We need the tyre for the driven wheels of a robotic lawn mower, 40,000 a year. It has to grip wet grass on a 35% slope and pass on up to 4.5 N·m, in both directions.

Measure from the wheel's inner face, outward along the axle:
- The plastic rim runs from 3 to 39 mm. It is 169 mm across at the inner end and 168.2 mm at the outer.
- Twelve keys stand 1.6 mm proud of the rim. They run from 3 to 38 mm and narrow outward, from 3.2 to 2.4 mm wide.
- At the inner end, the wheel's web is 161 mm across, from 1 to 3 mm.
- A wheel cap, 160.6 mm across, snaps in from outside. Its bead is 162.4 mm across and ends at 39 mm; the tyre must hold it there.

The axle stands 101 mm above the ground, which sets the rolling radius. The tyre lives outdoors, in sun and mud.

Grip and a firm hold on the rim decide this part. TPE moulded straight over the wheel needs no glue and fills round the twelve keys. At 4.5 N·m the rim sees 53 N, about 4 N on each key.

The tyre wraps both ends of the rim with 3 mm lips, so it cannot walk off sideways. The outer lip closes in to 161 mm, and the cap's bead catches 0.7 mm behind it.

Over the rim the tread is about 7 mm thick at the middle. Two rows of 24 pointed lugs stand some 9.5 mm above that and reach the 101 mm radius. The rows are staggered by half a pitch, so a new lug bites every 7.5°.

Each lug is largest at the tyre's middle and gets lower and narrower toward its side. The mould can therefore part between the rows and draw both halves along the axle, without slides. The outer lip is the one undercut: it closes in 1.3 mm past the rim's bore, which is 163.6 mm across at that end. The core behind it is drawn outward through the lip, and the soft TPE stretches by 1.6% to let it go.

The part in FreeCAD (millimetres):

```python
"""Tread."""

import math
import FreeCAD as App
import Part
from FreeCAD import Vector

FINE = 0.011  # 0.6 degrees, on ribs, bosses and bores
WHEEL_W, WHEEL_R, TREAD_R, RIM_R, CAP_R = 42, 101, 91, 85, 80.3
LUGS = 24
AXIS = Vector(0, 0, 1)


def outline(corners, z=0):
    """A polygon of corners (x, y, radius) at height z, as a wire."""
    points = [Vector(c[0], c[1], z) for c in corners]
    turns = []
    for k, (p, c) in enumerate(zip(points, corners)):
        if len(c) > 2 and c[2]:
            a, b = (p - points[k - 1]).normalize(), (points[(k + 1) % len(points)] - p).normalize()
            r, half = c[2], a.getAngle(b) / 2
            turns.append((p - a * (r * math.tan(half)), p + (b - a).normalize() * (r / math.cos(half) - r), p + b * (r * math.tan(half))))
        else:
            turns.append((p,))
    edges = []
    for turn, after in zip(turns, turns[1:] + turns[:1]):
        if len(turn) == 3:
            edges.append(Part.Arc(*turn).toShape())
        edges.append(Part.LineSegment(turn[-1], after[0]).toShape())
    return Part.Wire(edges)


def oblong(length, width, at=(0, 0)):
    return [(at[0] + i * length / 2, at[1] + j * width / 2) for i, j in ((-1, -1), (1, -1), (1, 1), (-1, 1))]


def section(corners):
    """Half a section (radius, z) of a round piece, to revolve about z."""
    return Part.Face(outline(corners).rotated(Vector(), Vector(1, 0, 0), 90))


def flipped(corners, side):
    return [(x, side * y, r) for x, y, r in corners]


def around(shape, count, start=0):
    """Copies of the shape, evenly spaced about z."""
    return [shape.rotated(Vector(), AXIS, start + k * 360 / count) for k in range(count)]


RIM_KEYS = 12

middle = WHEEL_W / 2
tread = section([(CAP_R + 0.2, 0), (TREAD_R - 1, 0, 1), (TREAD_R + 0.5, middle), (TREAD_R - 1, WHEEL_W, 1), (CAP_R + 0.2, WHEEL_W), (CAP_R + 0.2, WHEEL_W - 3), (RIM_R - 0.5 - FINE * 36, WHEEL_W - 3),
                 (RIM_R - 0.5, 3), (CAP_R + 0.2, 3)]).revolve(Vector(), AXIS, 360)

# two staggered rows of pointed lugs
flank = [(TREAD_R - 3, 8.5, 0), (TREAD_R + 2, 2.8, 4), (WHEEL_R, 1.7, 0.8)]
lug = flipped(flank, -1) + flank[::-1]
for z, turn, fall in ((WHEEL_W - 0.3, 0, 2.5), (0.3, 180 / LUGS, 4)):
    edge = [(x - (fall if x == WHEEL_R else 0.5), y * 0.88, r) for x, y, r in lug]
    solid = Part.makeLoft([outline(lug, middle), outline(edge, z)], True, True)
    tread = tread.multiFuse(around(solid, LUGS, turn))

# key slots in the rim seat, growing by their draft toward the root
root, tip = 3, WHEEL_W - 4
grow = 2 * FINE * (tip - root)
key = Part.makeLoft([outline(oblong(3.4 + grow, 2.4 + grow, (RIM_R - 1, 0)), root),
                     outline(oblong(3.4, 2.4, (RIM_R - 1, 0)), tip)], True, True)
tread = tread.cut(around(key, RIM_KEYS))

result = tread.removeSplitter()
Part.show(result)
```
